- One of two side plates that carry a touchscreen ahead of a robot's column; this one sits on the left.
- Datum: lower bolt axis, on the column's middle plane; x left, y ahead, z up.
- Column: side face at x 19.05, reaching from y −13 to 25. Two 8 mm ground shoulder screws cross it at z 0 and 44.
- Screen: M4 standoffs end in a plane through y 200, z 45 that leans back 18°. Two lie on this side, at x 50 and 50 mm up and down the slope.
- A cover needs one M3 thread midway between them.
- Room from y 114 to 3 mm short of the standoffs' plane: a tunnel, 54 mm wide and 128 mm high, centred at z 44.
- Load on the pair: screen 45 N, finger 20 N up to 200 mm from its centre. The tilt must not creep.
- 200 a year.

The load acts in the plate's own plane, where sheet is stiffest. So this is a flat web of 2.66 mm steel along the column's side, with one flange bent outward for the screen.

Screen and finger together turn the pair with about 16 N m. Over 44 mm this is 16/0.044 = 360 N, or 180 N a plate, and 180/(8 × 2.66) = 8 MPa in the holes. Strength is easy; play is not. The bolt holes are therefore reamed to 8.03 mm after bending, in a jig that holds the plate by its flange. The bend's error then drops out of the tilt, and nothing relies on friction.

The web is 124 mm high at the flange and tapers towards the bolts, which keeps it inside the tunnel. Two round openings, 56 and 40 mm, pierce it. The flange has 4.5 mm holes for the standoff screws and the M3 thread between them. Zinc plating finishes it.

CAD program (CadQuery, mm):

```python
"""Left cheek, in the screen's frame: x left, y up the screen's face, z towards the visitor, from the middle of its front. The brief's datum lies at y 19, z -246."""

import math
import cadquery as cq

SIDES = (1, -1)  # the robot faces -y; its left is +x
LEFT = (1, 0, 0)
CLEAR = {3: 3.4, 4: 4.5, 5: 5.5, 6: 6.6, 8: 9}  # clearance holes, ISO 273 medium
STOUT = 4.76
HEAVY = 3.04
MEDIUM = 2.66
THIN = 1.9
BEND_R = {STOUT: 6, HEAVY: 4, MEDIUM: 3, THIN: 2}
FOAM_SQUEEZED = 2
COLUMN = 38.1
COLUMN_Y = 8
COLUMN_BACK = COLUMN_Y + COLUMN / 2
CHEEK_BOLTS = (836, 880)
CHEEK_BOLT_Y = 14
FITTED_HOLE = 8.03
SCREEN_Y, SCREEN_Z, SCREEN_TILT = -226, 894, 18
BEZEL_WALL = 2.5
PANEL_T = 13
PANEL_Z = -BEZEL_WALL - FOAM_SQUEEZED
CARRIER_Z = PANEL_Z - PANEL_T
MOUNT_LIFT = 25
MOUNT_Z = CARRIER_Z - MOUNT_LIFT
SHROUD_SCREWS = [(s * 50, 0) for s in SIDES]
VESA = [(x, y) for x in (-50, 50) for y in (-50, 50)]  # VESA 100, M4
CHEEK_FLANGE = 62
CHEEK_END = (824, 892)
SCREEN = cq.Plane(
    origin=(0, SCREEN_Y, SCREEN_Z),
    xDir=LEFT,
    normal=(0, -math.cos(math.radians(SCREEN_TILT)), math.sin(math.radians(SCREEN_TILT))),
)


def on_screen(y, z):
    """A point of the robot's side view, in the screen's frame."""
    spot = SCREEN.toLocalCoords(cq.Vector(0, y, z))
    return spot.y, spot.z


root, ends = MOUNT_Z - 12, [on_screen(COLUMN_BACK, z) for z in CHEEK_END]

# the bent sheet: web along the column, flange under the mount
web, flange = COLUMN / 2, MOUNT_Z
inner_web, inner_flange = web + MEDIUM, flange - MEDIUM
sheet = (
    cq.Workplane("XZ")
    .polyline([
        (web, -290),
        (web, flange),
        (CHEEK_FLANGE, flange),
        (CHEEK_FLANGE, inner_flange),
        (inner_web, inner_flange),
        (inner_web, -290),
    ])
    .close()
    .extrude(200, both=True)
    .edges(cq.selectors.NearestToPointSelector((web, 0, flange)))
    .fillet(BEND_R[MEDIUM] + MEDIUM)
    .edges(cq.selectors.NearestToPointSelector((inner_web, 0, inner_flange)))
    .fillet(BEND_R[MEDIUM])
)

side_view = (
    cq.Workplane("YZ")
    .polyline([(-CHEEK_FLANGE, 0), (-CHEEK_FLANGE, root), *ends, (CHEEK_FLANGE, root), (CHEEK_FLANGE, 0)])
    .close()
    .extrude(100)
    .edges("|X")
    .filter(lambda e: e.Center().z < root - 1)
    .fillet(6)
)
part = sheet.intersect(side_view)

bolts = [on_screen(CHEEK_BOLT_Y, z) for z in CHEEK_BOLTS]
part = part.cut(cq.Workplane("YZ").pushPoints(bolts).circle(FITTED_HOLE / 2).extrude(100))
for y, z, radius in ((-135, 876, 28), (-62, 868, 20)):
    part = part.cut(cq.Workplane("YZ").pushPoints([on_screen(y, z)]).circle(radius).extrude(100))

for spots, hole in ((VESA, CLEAR[4]), (SHROUD_SCREWS, 3)):
    part = part.cut(
        cq.Workplane("XY", origin=(0, 0, MOUNT_Z)).pushPoints(spots).circle(hole / 2).extrude(5, both=True)
    )

result = part
```
